Two belt motors stand on a robot's forearm, shaft down. Each needs a mount that sets belt tension and draws heat out of the motor. Measure from the motor's nominal axis and the forearm's top.

- Motor: 40 mm square flange at height 18, 30 mm pilot 2.5 mm long, four M4 × 12 screws on a 46 mm circle through its 6 mm flange.
- The pulley on its shaft is up to 41.5 mm across and reaches up to height 11.5. Belts up to 40 mm wide overall run along the forearm below that height, under both motors.
- Forearm: bare metal seats from 24 mm off the centreline outward, with M4 threads at ±14 mm along and ±31 mm across; the screws' heads are 9.4 mm wide.
- Adjustment: 2 mm each way along the belt.
- The other motor's axis is 61 mm away along the belt; the cover leaves 84 mm across.
- On the side away from the other motor, one of the two has brackets' feet, 3 mm thick, on the same seats from 25 mm off its axis.
- Belt pull is 126 N at peak torque.
- 600 a year.

The belts have to pass straight under the motor, so the mount is a bridge. I mill it from 6061-T6, which conducts heat well; 600 a year doesn't call for a casting tool.

The tunnel is 43 mm wide and 12 mm high. It clears the pulley by about 0.8 mm at each side and 0.5 mm above. The deck over it is 6 mm thick, just what the M4 × 12 screws have left after the motor's flange.

The raised part is 52 mm wide, which leaves 0.3 mm beside the screw heads on the feet. The feet are 8 mm thick and spread to 74 mm. Together they put about 1,020 mm² of bare metal on the forearm's seats, after the slots, and that is the heat's way out.

Each foot has two slots with 4 mm of travel, so the whole bridge slides to tension the belt. At 45 mm long, two bridges on axes 61 mm apart stay 12 mm clear even when moved toward each other. The brackets' feet set that length: the bridge's end is 22.5 mm from the axis, so the full 2 mm of travel leaves 0.5 mm there, where a plate of 46 mm would come right against them. The plate is left uncoated.

The part in CadQuery (millimetres):

```python
"""Motor plate."""

import math
import cadquery as cq

LEAD_IN = 0.5
CLEAR = {3: 3.4, 4: 4.5, 5: 5.5, 6: 6.6, 8: 9, 10: 11}


def bolt_circle(diameter, count, start=0, x=0):
    angles = [math.radians(start + 360 * k / count) for k in range(count)]
    return [(x + diameter / 2 * math.cos(a), diameter / 2 * math.sin(a)) for a in angles]


def both_sides(xs, y):
    return [(x, side * y) for x in xs for side in (-1, 1)]


SERVO_150 = dict(size=40, corners=54, pilot=30, pilot_h=2.5, pcd=46, shaft=8, shaft_l=25, key=3, key_l=14, key_hub=1.4, end=3,
                 length=64, stator=35, rotor=18)
TUNNEL_W, TUNNEL_H = 43, 12  # the belts' way under the deck
MOTOR_PLATE_L, MOTOR_PLATE_W, MOTOR_PLATE_H, MOTOR_PLATE_R, MOTOR_DECK_W, MOTOR_FOOT_T = 45, 74, 18, 4, 52, 8  # its length leaves 0.5 to the brackets' feet at full travel
MOTOR_PLATE_SLOTS, TENSION_TRAVEL = both_sides((-14, 14), 31), 4
UP = (True, True, False)


def servo_holes(servo):
    return bolt_circle(servo["pcd"], 4, 45)


plate = (
    cq.Workplane("XY")
    .box(MOTOR_PLATE_L, MOTOR_PLATE_W, MOTOR_FOOT_T, centered=UP)
    .edges("|Z")
    .fillet(MOTOR_PLATE_R)
    .union(cq.Workplane("XY").box(MOTOR_PLATE_L, MOTOR_DECK_W, MOTOR_PLATE_H, centered=UP))
    .cut(cq.Workplane("XY").box(MOTOR_PLATE_L, TUNNEL_W, TUNNEL_H, centered=UP))
)

plate = (
    plate.faces(">Z")
    .workplane(origin=(0, 0, MOTOR_PLATE_H))
    .tag("deck")
    .pushPoints(MOTOR_PLATE_SLOTS)
    .slot2D(TENSION_TRAVEL + CLEAR[4], CLEAR[4])
    .cutThruAll()
    # A bore with a lead-in.
    .workplaneFromTagged("deck")
    .cskHole(SERVO_150["pilot"], SERVO_150["pilot"] + 2 * LEAD_IN, 90)
    .workplaneFromTagged("deck")
    .pushPoints(servo_holes(SERVO_150))
    .hole(4, MOTOR_PLATE_H - TUNNEL_H)
)

result = plate
```
